Under the spare rods, a machine's rod rack has a lower compartment that opens forward, and it needs a sloping floor. The floor lies between two side sheets 116 mm apart. Take the upper front edge of the rack's sole plate as datum: the floor starts there and climbs to the lower lip of the opening, 178 mm forward and 176 mm up. It holds a few kilograms of loose gear, stands in the rain and should not collect water. The yearly need is 120.

A flat rectangle does this job, so the piece is laser-cut from DC01 and never goes to the press brake. At 2 mm thick and 116 mm wide it is welded along both long edges to the side sheets, and it also braces them against each other. A few kilograms over so short a span don't decide the thickness.

The slope measures 250 mm between sole and lip, and the sheet is 244 mm long. That leaves about 3 mm open at each end. The lower gap lies at the foot of the slope, just ahead of the sole, so rain that runs down the sheet drops through it onto the deck. It can't drain the sole, which is level and has a window of 170 x 50 mm, 6 mm deep down to the deck. Water that splashes in there can stand, until the sole gets a 10 mm wide slot from the window to its front edge. At 45 degrees, loose gear slides down and away from the opening.

The model, in build123d:

```python
"""Rack chute, drawn flat.

The origin is the middle of its underside, not the sole's edge; X runs up the slope, and Y from side sheet to side sheet.
"""

import math
from build123d import *

CUT = Mode.SUBTRACT
SHEET = 2
PLATE = 6
DECK_Z = 370
RACK_W = 120
RACK_SOLE = (-600, -376)
RACK_MOUTH = [(-198, 552), (-301, 662)]


def circles(d, points, mode=CUT):
    with Locations(*points):
        Circle(d / 2, mode=mode)


def patch(x, y, radius=0, mode=Mode.ADD):
    """A rectangle between the limits x and y."""
    with Locations((sum(x) / 2, sum(y) / 2)):
        size = abs(x[1] - x[0]), abs(y[1] - y[0])
        RectangleRounded(*size, radius, mode=mode) if radius else Rectangle(*size, mode=mode)


def from_sole(points):
    return [(x - RACK_SOLE[0], z - DECK_Z) for x, z in points]


RACK_INSIDE = RACK_W - 2 * SHEET
SOLE_L = RACK_SOLE[1] - RACK_SOLE[0]
CHUTE = [(SOLE_L, PLATE), from_sole(RACK_MOUTH)[0]]
length = math.dist(*CHUTE) - 6
width = RACK_INSIDE
thickness = SHEET
radius = 0
holes = ()

with BuildPart() as part:
    with BuildSketch():
        patch((-length / 2, length / 2), (-width / 2, width / 2), radius)
        for d, places in holes:
            circles(d, places)
    extrude(amount=thickness)

result = part.part
```
